Two of these plates form the fork on top of a lifting arm's mast; the arm's two links pivot between them. Positions are from the upper pivot, x forward and z up.

- Foot: stands permanently on a flat deck at z = −412, which is 230 mm long in x.
- Upper pin: 30 mm, fixed in the plate.
- Lower pin: 30 mm, at z = −160. It passes through, is carried elsewhere, and must be free to shift 4 mm any way.
- Three spacer bars between the plates, each held by an M10 screw, at (−40, −385), (40, −385) and (37, 155).
- Two blocks on the outer face, 34 wide and 70 high, centred at (±65, −190). Each is welded on, and two M8 screws 44 mm apart in height hold it for the weld.
- Load per plate: 18 kN at the upper pivot and the opposite at the lower one, up to 44° from level. With the arm swung sideways, 25 kN straight up or down.
- Needed: 300 a year.

Everything this plate does lies in one plane, so it is a laser-cut profile with its pin hole reamed and its M8 holes tapped. S355 suits the weld to the deck.

The blocks set the width: they reach 82 mm from the centre line, so the plate is 170 mm wide. The 30 mm hole holds the upper pin. The lower one is 40 mm, which leaves the pin 5 mm of movement all round.

Strength is ample. The two pivots' level forces, 13 kN over 160 mm, bend the plate with 2.1 kN m; through the 40 mm hole and the M8 holes beside it, its weakest section, that is about 26 MPa. The 20 mm thickness keeps pressure under the upper pin to 42 MPa at 25 kN and gives the M8 screws long threads. The plate runs to about 180 mm above the pivot so that it can hold the top spacer bar.

The part in CadQuery (millimetres):

```python
"""Upright, drawn flat: the origin is the upper pivot, and y is the brief's z. The heights among the constants count from the floor."""

import cadquery as cq

PIVOT_Z, SPACING = 3420, 160  # upper mast pivot; from the upper to the lower link
CLEAR = {4: 4.5, 5: 5.5, 6: 6.6, 8: 9, 10: 11, 12: 13.5, 16: 17.5, 20: 22}
DECK_Z = 2983
DECK_T = 25
UPRIGHT_W = 170
UPRIGHT_T = 20
UPRIGHT_TOP = 3600
STAYS = [(-40, 3035), (40, 3035), (37, 3575)]
LEVEL_Z = 3230
LEVEL_PLAY = 40
LEVEL_BLOCK_X = 65
BLOCK_SCREWS = 44
MAIN_PIN = 30


def outline(*corners):
    """A plate of straight sides; a corner (x, y, r) is rounded."""
    plate = cq.Workplane("XY").polyline([c[:2] for c in corners]).close().extrude(UPRIGHT_T)
    for c in corners:
        if len(c) == 3:
            corner = cq.selectors.NearestToPointSelector((c[0], c[1], UPRIGHT_T / 2))
            plate = plate.edges(corner).fillet(c[2])
    return plate


def make_upright():
    half, foot, top = UPRIGHT_W / 2, DECK_Z + DECK_T - PIVOT_Z, UPRIGHT_TOP - PIVOT_Z
    return (
        outline((-half, foot), (half, foot), (half, 65, 80), (52, top + 2, 12), (-25, top - 8, 120), (-half, top - 42, 25))
        .faces(">Z")
        .workplane(origin=(0, 0, 0))
        .pushPoints([(0, 0)])
        .hole(MAIN_PIN)
        .pushPoints([(0, -SPACING)])
        .hole(LEVEL_PLAY)  # room for the lower pin to shift
        .pushPoints([(x, z - PIVOT_Z) for x, z in STAYS])
        .hole(CLEAR[10])
        .center(0, LEVEL_Z - PIVOT_Z)
        .rarray(2 * LEVEL_BLOCK_X, BLOCK_SCREWS, 2, 2)
        .hole(8)
    )


result = make_upright()
```
